The cables of a robot's moving carriage run in a drag chain on top of its beam. The chain's lower run needs a smooth bed and a fixed anchor. Datum: the right edge of the cable opening in the beam's roof, on the line of the roof's threads; x to the right, y to the rear.
- Cable opening: a slot 30 mm wide, whose right end is the datum; a screw access hole breaks into it at y 26 and reaches x 5.5, and may be covered
- Beam roof: M4 threads at x 93, 243 and 393, y 0
- Chain: 50 mm wide, centred on y -2; its links are laid on the bed and lifted off again, without sliding along it, while the carriage runs at up to 900 mm/s
- Chain's fixed end: 3 mm floor with M4 clearance holes at x 14, y -13 and 9
- At full travel the run lies flat to about x 435; up to 15 mm may overhang
- Room: x 0 to 465, y -48 to 52
- Quantity: 300 a year

The bed has one section over its whole length, so I saw it from a 6063-T6 extrusion and drill it in a jig. Folded sheet would be too thin to hold the chain's end without nuts.

The tray is 425 mm long and starts at the cable opening, which leaves about 10 mm of the flat run overhanging. It is 62 mm wide. A lip 1 mm high and 3 mm wide on each edge leaves 56 mm between them, so the 50 mm chain has 3 mm on each side and can't wander off.

The floor is 6 mm thick. The anchor's two M4 holes are tapped right through it, and an 8 mm screw through the chain's 3 mm floor gets 5 mm of thread. Three countersunk M4 screws hold the tray down, with their heads flush so that no link catches.

The part in FreeCAD (millimetres):

```python
"""Chain tray. The brief's datum lies at x -193, y 220; z 0 is the tray's underside, on the beam's roof."""

import FreeCAD as App
import Part
from FreeCAD import Vector

CLEAR = {2.5: 2.9, 3: 3.4, 4: 4.5, 5: 5.5, 6: 6.6, 8: 9}


def grid(dx, dy, nx=2, ny=2, at=(0, 0)):
    return [(at[0] + (i - (nx - 1) / 2) * dx, at[1] + (j - (ny - 1) / 2) * dy) for i in range(nx) for j in range(ny)]


WEB = 8
WEB_Y = 216
TRAY_X, CHAIN_Y, TRAY_W, TRAY_T = (-193, 232), 218, 62, 6
TRAY_SCREWS = grid(150, 0, 3, 1, (50, WEB_Y + WEB / 2))
FIXED_PIN_X = -147
END_SCREWS = grid(0, 22, 1, 2, (32, 0))


def tray_section():
    half = [(TRAY_W / 2, 0), (TRAY_W / 2, TRAY_T + 1), (TRAY_W / 2 - 3, TRAY_T + 1), (TRAY_W / 2 - 3, TRAY_T)]
    corners = half + [(-y, z) for y, z in half[::-1]]
    points = [Vector(TRAY_X[0], CHAIN_Y + y, z) for y, z in corners]
    return Part.Face(Part.makePolygon(points + points[:1]))


def long_edges(shape, y, levels):
    """The edges along the tray at a distance y to either side of the chain, at the given heights."""
    return [
        e
        for e in shape.Edges
        if e.BoundBox.XLength > TRAY_X[1] - TRAY_X[0] - 1
        and abs(abs(e.CenterOfMass.y - CHAIN_Y) - y) < 0.01
        and any(abs(e.CenterOfMass.z - z) < 0.01 for z in levels)
    ]


def clear(m, depth):
    """A clearance hole down from z 0, countersunk for ISO 10642."""
    r, wide = CLEAR[m] / 2, 2.24 * m / 2
    profile = [(0, 0), (wide, 0), (r, r - wide), (r, -depth), (0, -depth), (0, 0)]
    face = Part.Face(Part.makePolygon([Vector(x, 0, z) for x, z in profile]))
    return face.revolve(Vector(0, 0, 0), Vector(0, 0, 1), 360)


FIXED_END_SCREWS = [(FIXED_PIN_X - x, CHAIN_Y + y) for x, y in END_SCREWS]

tray = tray_section().extrude(Vector(TRAY_X[1] - TRAY_X[0], 0, 0))
tray = tray.makeFillet(0.5, long_edges(tray, TRAY_W / 2, (0, TRAY_T + 1)))
tray = tray.makeFillet(0.4, long_edges(tray, TRAY_W / 2 - 3, (TRAY_T + 1,)))

screw_hole = clear(4, TRAY_T)
for x, y in TRAY_SCREWS:
    tray = tray.cut(screw_hole.translated(Vector(x, y, TRAY_T)))
for x, y in FIXED_END_SCREWS:
    tray = tray.cut(Part.makeCylinder(4 / 2, TRAY_T, Vector(x, y, 0)))

result = tray
Part.show(result)
```
